A pair of angular-contact bearings locates the horizontal axis of a precision turntable. This ring holds their outer rings in the housing and also carries two optical read heads. Taking the outer bearing's face as zero: the bearing is 110 mm across, and the housing's face stands 2 mm above it, with six M5 threads on a 124 mm circle, inside a bore of 155 mm. A lock nut 92 mm across turns in the middle. The heads need a flat seat 9 mm up, each on two M3 threads 18 mm apart, on opposite sides, with the pairs' lines 66.3 mm from the axis. Axial load reaches 650 N when the table is tipped in handling. Thirty a year, indoors.

The ring must press on the bearing and yet stay flat under the heads. It is turned from C45 tube, drilled in a jig and blackened.

A spigot 109.8 mm across and 3 mm long enters the bearing's seat. The seat is only 2 mm deep there, so 1 mm stays open under the flange and the screws always clamp the bearing, not the housing.

The flange is 6 mm thick, which puts the heads at 9 mm, and 146 mm across, which fits the 155 mm bore. The 101 mm hole clears the nut by 4.5 mm a side.

Hard tightening would dish the flange across that gap and tilt the heads. The screws therefore get 1 N m: about 1 / (0.2 × 0.005) = 1,000 N each, 6,000 N in all against 650 N. Thread locker secures them.

The part in FreeCAD (millimetres):

```python
"""Middle retainer. The outer bearing's face, the brief's zero, lies at Z = 83; Z points away from the bearing, toward the heads."""

import FreeCAD as App
import Part
from FreeCAD import Vector
from math import cos, radians, sin, sqrt

LEAD_IN = 0.6
RETAINER_SPIGOT = 3
RETAINER_T = 6
HEAD = (30, 16, 22)
HEAD_GAP = 0.8
HEAD_PITCH = 18

start = 27                 # of the first bearing
bearing = (70, 110, 20)    # bore, outside, width
lip = 101                  # bore of the shoulders that the outer rings bear on
spacer = 16
retainer = (146, 5, 124)   # outside, thread, circle
encoder = (115, 104)       # ring's diameter, its seat

top = start + 2 * bearing[2] + spacer
floor = top + RETAINER_SPIGOT
head_r = encoder[0] / 2 + HEAD_GAP + HEAD[1] / 2

CLEAR = {2.5: 2.9, 3: 3.4, 4: 4.5, 5: 5.5, 6: 6.6, 8: 9, 10: 11}


def polar(r, angle):
    return (r * cos(radians(angle)), r * sin(radians(angle)))


def circle_of(pcd, count, first=0):
    return [polar(pcd / 2, first + k * 360 / count) for k in range(count)]


def corners(x, y):
    return [(x, y), (-x, y), (-x, -y), (x, -y)]


def drill(points, d):
    """Cutters for a group of like holes through the flange."""
    return [Part.makeCylinder(d / 2, RETAINER_T + 2, Vector(x, y, floor - 1)) for x, y in points]


def broken(points):
    """A half section (r, z) in which each corner that names a third size gets that chamfer."""
    out = []
    for k, (r, z, *c) in enumerate(points):
        for r2, z2, *_ in (points[k - 1], points[(k + 1) % len(points)]) if c else ():
            run = sqrt((r2 - r) ** 2 + (z2 - z) ** 2)
            out.append((r + (r2 - r) * c[0] / run, z + (z2 - z) * c[0] / run))
        out += [] if c else [(r, z)]
    return out


def turn(section):
    points = [Vector(r, 0, z) for r, z in broken(section)]
    face = Part.Face(Part.makePolygon(points + points[:1]))
    return face.revolve(Vector(0, 0, 0), Vector(0, 0, 1), 360)


def head_points():
    """Two heads stand opposite each other: the mean of their angles is free of the ring's run-out."""
    return corners(HEAD_PITCH / 2, head_r)


def retainer_section():
    c, spigot, end = LEAD_IN, bearing[1] / 2 - 0.1, floor + RETAINER_T
    return [(lip / 2, top, c), (spigot, top, c), (spigot, floor), (retainer[0] / 2, floor, c), (retainer[0] / 2, end, c), (lip / 2, end, c)]


def retainer_holes():
    screws = drill(circle_of(retainer[2], 6), CLEAR[retainer[1]])
    read_head = drill(head_points(), 3)
    return screws + read_head


part = turn(retainer_section())
part = part.cut(Part.makeCompound(retainer_holes()))

result = part
Part.show(result)
```
